Design the pinion that turns a hobby servo's output gear. It carries the highest tooth force in the servo, 241 N at stall, at up to 159 rpm in grease.

Measure from the underside of the output gear: 33 teeth, module 0.5, 20°, shift −0.4, 4.2 mm wide, at 11.5 mm centres. The pinion runs on a fixed, hardened 2.00 mm pin. Another gear on the same pin ends at −0.2 mm and supports this one. A bush face at 7.1 mm limits it above; leave 0.2 mm of end play. A hardened wheel, 2.2 mm thick, is pressed on from 4.7 to 6.9 mm and brings in 0.87 N m. Its hole will be broached to suit your pinion. 100,000 are needed each year.

The centre distance fixes 13 teeth, and a shift of +0.4 keeps them free of undercut. The pinion is 7.1 mm long, which fills the space on the pin less the end play.

For the top 2.2 mm the same teeth continue at 6.8 mm instead of 7.9 mm over their tips. They form a stub that enters the wheel's toothed hole, and the step locates the wheel. One hobbing pass cuts both lengths.

The running teeth must be hard, but the stub should stay soft so that the hardened wheel can shave it to fit. I therefore use tempered 42CrMo4 and harden only the running teeth, by induction. The bore stays soft as well, with 1.8 mm of steel between it and the tooth roots. It is reamed to 2.05 mm, because the quench and the press each close it slightly and it must still turn on the 2 mm pin.

The model, in CadQuery:

```python
"""Third pinion, built upside down: z = 0 is the end of the stub, 6.9 mm above the output gear's underside, and z runs down from there."""

from math import acos, cos, degrees, pi, radians, sin, tan
import cadquery as cq

CHAMFER = 0.2
BREAK = 0.1
PRESSURE_ANGLE = 20


class Gear:
    """An involute spur gear: shift in modules, backlash in mm."""

    def __init__(self, module, teeth, shift, backlash=0):
        self.module = module
        self.teeth = teeth
        self.shift = shift
        self.backlash = backlash

    @property
    def tip_d(self):
        return self.module * (self.teeth + 2 + 2 * self.shift)

    @property
    def root_d(self):
        return self.module * (self.teeth - 2.5 + 2 * self.shift)

    def half_tooth(self, radius):
        """Half the angle that a tooth takes up at this radius."""
        alpha, pitch_d = radians(PRESSURE_ANGLE), self.module * self.teeth
        there = acos(min(pitch_d * cos(alpha) / 2 / radius, 1))
        thickness = self.module * (pi / 2 + 2 * self.shift * tan(alpha)) - self.backlash
        return degrees(thickness / pitch_d + tan(alpha) - alpha - tan(there) + there)


ROOT_ROUND = 0.35  # height of the round root, in modules
OVERCUT = 0.02  # the tooth spaces run out this far past a turned blank
SHIFT = 0.4  # keeps the small pinions free of undercut; the wheels carry the backlash
PINION_3 = Gear(0.5, 13, SHIFT)
DECK_Z = 24.2
WHEEL_1_T, WHEEL_2_T, WHEEL_3_T, OUTPUT_T = 1, 1.8, 2.2, 4.2  # face widths
GEAR_PLAY = 0.2
GEAR_GAP, PINION_OVER = GEAR_PLAY + 0.3, 0.2  # between gears that overlap; the third pinion reaches past its wheel
WHEEL_1_Z = DECK_Z + 0.3
WHEEL_2_Z = WHEEL_1_Z + WHEEL_1_T + GEAR_GAP
PINION_3_Z = WHEEL_2_Z + WHEEL_2_T + GEAR_GAP
OUTPUT_Z = PINION_3_Z + PINION_OVER
OUTPUT_TOP = OUTPUT_Z + OUTPUT_T
WHEEL_3_Z = OUTPUT_TOP + GEAR_GAP
TRAIN_TOP = WHEEL_3_Z + WHEEL_3_T
PINION_3_L = TRAIN_TOP - PINION_3_Z
STUB_3_D = 6.8
FIRST_BORE = 2.05  # reamed with an allowance: hardening and the press into its wheel each close it by up to 0.01
THIRD_BORE = FIRST_BORE  # left soft, with the same allowance for the quench of its teeth and the press into its wheel


def polar(radius, angle):
    return radius * cos(radians(angle)), radius * sin(radians(angle))


def toothed(gear, tip_d=None):
    """Outline of a gear with rounded roots and a tooth on +x."""
    tip, root, pitch = (tip_d or gear.tip_d) / 2, gear.root_d / 2, 360 / gear.teeth
    start = max(root + ROOT_ROUND * gear.module, gear.module * gear.teeth * cos(radians(PRESSURE_ANGLE)) / 2)
    radii = [start + (tip - start) * (k / 4) ** 1.5 for k in range(5)]
    outline = cq.Workplane("XY").moveTo(*polar(start, -gear.half_tooth(start)))
    for k in range(gear.teeth):
        angle = k * pitch
        rising, falling = ([polar(r, angle + side * gear.half_tooth(r)) for r in radii] for side in (-1, 1))
        outline = (
            outline.spline(rising[1:], includeCurrent=True)
            .threePointArc(polar(tip, angle), falling[-1])
            .spline(falling[-2::-1], includeCurrent=True)
            .threePointArc(polar(root, angle + pitch / 2), polar(start, angle + pitch - gear.half_tooth(start)))
        )
    return outline.close()


def pinion_profile(gear, length, stub_d, stub_l):
    """Corners (radius, z) of a turned pinion, from the end of its stub."""
    tip = gear.tip_d / 2
    return [(stub_d / 2 - CHAMFER, 0), (stub_d / 2, CHAMFER), (stub_d / 2, stub_l), (tip, stub_l), (tip, length)]


gear = PINION_3
length = PINION_3_L
bore = THIRD_BORE
stub_d = STUB_3_D
stub_l = WHEEL_3_T

pinion = (
    cq.Workplane("XZ")
    .polyline(
        [
            (bore / 2 + BREAK, 0),
            *pinion_profile(gear, length, stub_d, stub_l),
            (bore / 2 + BREAK, length),
            (bore / 2, length - BREAK),
            (bore / 2, BREAK),
        ]
    )
    .close()
    .revolve(360, (0, 0, 0), (0, 1, 0))
    .intersect(toothed(gear, gear.tip_d + OVERCUT).extrude(length))
)

result = pinion
```
